- Lower half of a scan head: holds two mirror motors, a lens and a board in line, and keeps dust out.
- Datum: the middle of the second mirror; x across, y to the rear, z up.
- Beam enters from the rear along x -15, z 0, through a tube meeting the head at y 68. The tube has a 34 mm pilot, 3 mm long, screws 58 x 32 mm apart, and a 4 mm pin at x 18.
- Lens ring: 105 mm across, centred below, seat at z -31.5, four M3 screws on a 96 mm circle.
- Motor block: stands at z -21; M4 at (-27, -55) and (19, -55), 4 mm pins at (19, -44) and (-29, -44).
- Board carrier: inside at +x, M4 at y 19 and -35, z 1.
- A lift-off cover starts at z 25. It has 3 mm walls with inner corners of radius 9, and four M3 screws hold it from the sides, at y -50 and 40, z 29.5.
- Room: x ±70, y from -90.
- Loads: lens 0.5 kg, mirror torque 0.06 N m.
- 30 a year.

Tube, lens and mirror block must agree with each other, so their seats are cut into one piece. It is milled from a 6061 block, 115 x 145 mm and 58 mm high, plus an 8 mm lip.

Wall thickness follows the threads. The rear wall is 14 mm: the tube's M4 holes end 2.4 mm short of the inside, so they let no dust in. The floor is 12 mm for the motor block's screws and pins. The other walls are 7 mm.

The tube centres in a 34 mm bore and its pin enters a slot, which only sets the angle. The lens ring drops into a recess 1.5 mm deep with 0.1 mm of play all round. Below the mirror a 64 mm opening lets the deflected beam out.

The cover slides over the lip with a gap of 0.15 mm along the walls and up to 0.6 mm in the corners, which makes a long, narrow path for dust. One side has a shallow panel with three grooves, which leave 3 mm of wall.

The model, in build123d:

```python
"""Head body."""

import math
from build123d import *

PITCH = {3: 0.5, 4: 0.7, 5: 0.8, 6: 1.0, 8: 1.25, 16: 2.0}
CLEAR = {3: 3.4, 4: 4.5, 5: 5.5, 6: 6.6, 8: 9}
SUNK_HEAD = 2.24  # ISO 10642 head, in diameters
LEAD_IN = 0.5
PIN_D = 4
PIN_SEAT = 6
PIN_SLIP = 4.02
PIN_ROOM = 6.5
PIN_SLOT = 2
NECK_PILOT = 34
NECK_PILOT_L = 3
NECK_FRONT_HOLES = (58, 32)
NECK_PINS = (24, 33)
MIRROR_GAP, APERTURE = 15, 20
HEAD_W = 115
HEAD_Y = (-77, 68)
HEAD_BOTTOM = -33
HEAD_SEAM = 25
HEAD_TOP = 80
HEAD_R = 3
HEAD_FLOOR, HEAD_WALL, HEAD_REAR_WALL, HEAD_LIP, HEAD_SKIN, POCKET_R = -21, 7, 14, 8, 3, 9
HEAD_SCREW_Y = (-50, 40)
HEAD_PANEL, PANEL_DEPTH, FIN_Z, FIN_W = [(52, 13), (-38, 13), (-66, -23), (52, -23)], 2, (-13, -5, 3), 4
LENS_D = 105
LENS_OPENING = 64
RING_SINK = 1.5
RING_PLAY = 0.2
RING_PCD = 96
GALVO_FEET = [(-27, -55), (19, -55)]
GALVO_PINS = [(19, -44), (-29, -44)]
BOARD_Y = 19
BOARD_Z = 28
DRIVER_X = 54
CARRIER_HOLES = [(0, -27), (DRIVER_X, -27)]
UP = (0, 0, 1)
DOWN = (0, 0, -1)
LEFT = (-1, 0, 0)
RIGHT = (1, 0, 0)
REAR = (0, 1, 0)
UNDER = (Align.CENTER, Align.CENTER, Align.MAX)


def grid(dx, dy, x=0, y=0):
    return [(x + i * dx / 2, y + j * dy / 2) for i in (-1, 1) for j in (-1, 1)]


def circle(pcd, count=4, start=45):
    return [(pcd / 2 * math.cos(a), pcd / 2 * math.sin(a)) for a in (math.radians(start + 360 * k / count) for k in range(count))]


def level(points, z, x=0, y=0):
    return [(x + u, y + v, z) for u, v in points]


def facing(way, points, frame=Location()):
    """A place at each point whose z axis points the given way."""
    return [frame * Plane(origin=p, z_dir=way, x_dir=REAR if way[0] else RIGHT).location for p in points]


def drilled(way, points, d, depth):
    with Locations(*facing(way, points)):
        Cylinder(d / 2, depth, align=UNDER, mode=Mode.SUBTRACT)


def tapped(way, points, size, depth):
    """A blind thread, with the tap drill three pitches deeper."""
    drilled(way, points, size, depth)
    drilled(way, points, round(size - PITCH[size], 1), depth + 3 * PITCH[size])


def coned(way, points, d, mouth):
    with Locations(*facing(way, points)):
        Cone(d / 2, mouth / 2, (mouth - d) / 2, align=UNDER, mode=Mode.SUBTRACT)


def countersunk(way, points, size, depth):
    drilled(way, points, CLEAR[size], depth)
    coned(way, points, CLEAR[size], SUNK_HEAD * size)


def bored(way, points, d, depth):
    """A seat with its lead-in."""
    drilled(way, points, d, depth)
    coned(way, points, d, d + 2 * LEAD_IN)


def reamed(way, points, d, depth):
    """A blind pin hole with its lead-in; the drill goes deeper than the reamer."""
    bored(way, points, d, depth)
    drilled(way, points, round(d - 0.2, 1), depth + 2.5)


def pin_seats(way, points):
    reamed(way, points, PIN_D, PIN_SEAT)


def pin_slot(way, point, along, depth=PIN_ROOM, travel=PIN_SLOT):
    with BuildSketch(Plane(point, x_dir=along, z_dir=way)) as slot:
        SlotCenterToCenter(travel, PIN_SLIP)
    extrude(slot.sketch, -depth, mode=Mode.SUBTRACT)


def head_plan(inset, radius, z, rear=0):
    front, back = HEAD_Y[0] + inset, HEAD_Y[1] - (rear or inset)
    with BuildSketch(Plane.XY.offset(z)) as plan:
        with Locations((0, (front + back) / 2)):
            RectangleRounded(HEAD_W - 2 * inset, back - front, radius)
    return plan.sketch


HEAD_SCREW_Z = HEAD_SEAM + HEAD_LIP / 2 + 0.5
NECK_SCREWS = [(x, HEAD_Y[1], z) for x, z in grid(*NECK_FRONT_HOLES, -MIRROR_GAP)]
CARRIER_SCREWS = [(HEAD_W / 2, BOARD_Y - x, BOARD_Z + y) for x, y in CARRIER_HOLES]

with BuildPart() as body:
    extrude(head_plan(0, HEAD_R, HEAD_BOTTOM), HEAD_SEAM - HEAD_BOTTOM)
    extrude(head_plan(HEAD_SKIN + 0.15, POCKET_R + 1, HEAD_SEAM), HEAD_LIP)
    extrude(head_plan(HEAD_WALL, POCKET_R, HEAD_FLOOR, HEAD_REAR_WALL), HEAD_TOP, mode=Mode.SUBTRACT)
    side = Plane.YZ.offset(-HEAD_W / 2)
    with BuildSketch(side) as panel:
        Polygon(*HEAD_PANEL, align=None)
        fillet(panel.vertices(), 4.5)
    extrude(amount=PANEL_DEPTH, mode=Mode.SUBTRACT)
    with BuildSketch(side):
        with Locations(*((4, z) for z in FIN_Z)):
            SlotOverall(80, FIN_W)
    extrude(amount=2 * PANEL_DEPTH, mode=Mode.SUBTRACT)
    drilled(DOWN, [(0, 0, HEAD_BOTTOM)], LENS_OPENING, HEAD_FLOOR - HEAD_BOTTOM)
    drilled(DOWN, [(0, 0, HEAD_BOTTOM)], LENS_D + RING_PLAY, RING_SINK)
    tapped(DOWN, level(circle(RING_PCD), HEAD_BOTTOM + RING_SINK), 3, 6)
    tapped(UP, level(GALVO_FEET, HEAD_FLOOR), 4, 7.2)
    pin_seats(UP, level(GALVO_PINS, HEAD_FLOOR))
    pin_slot(REAR, (NECK_PINS[1] - MIRROR_GAP, HEAD_Y[1], 0), RIGHT)
    bored(REAR, [(-MIRROR_GAP, HEAD_Y[1], 0)], NECK_PILOT, NECK_PILOT_L + 0.5)
    drilled(REAR, [(-MIRROR_GAP, HEAD_Y[1], 0)], APERTURE, HEAD_REAR_WALL)
    tapped(REAR, NECK_SCREWS, 4, 9.5)
    countersunk(RIGHT, CARRIER_SCREWS, 4, HEAD_WALL)
    for way, s in ((LEFT, -1), (RIGHT, 1)):
        drilled(way, [(s * HEAD_W / 2, y, HEAD_SCREW_Z) for y in HEAD_SCREW_Y], 3, HEAD_WALL)

result = body.part
```
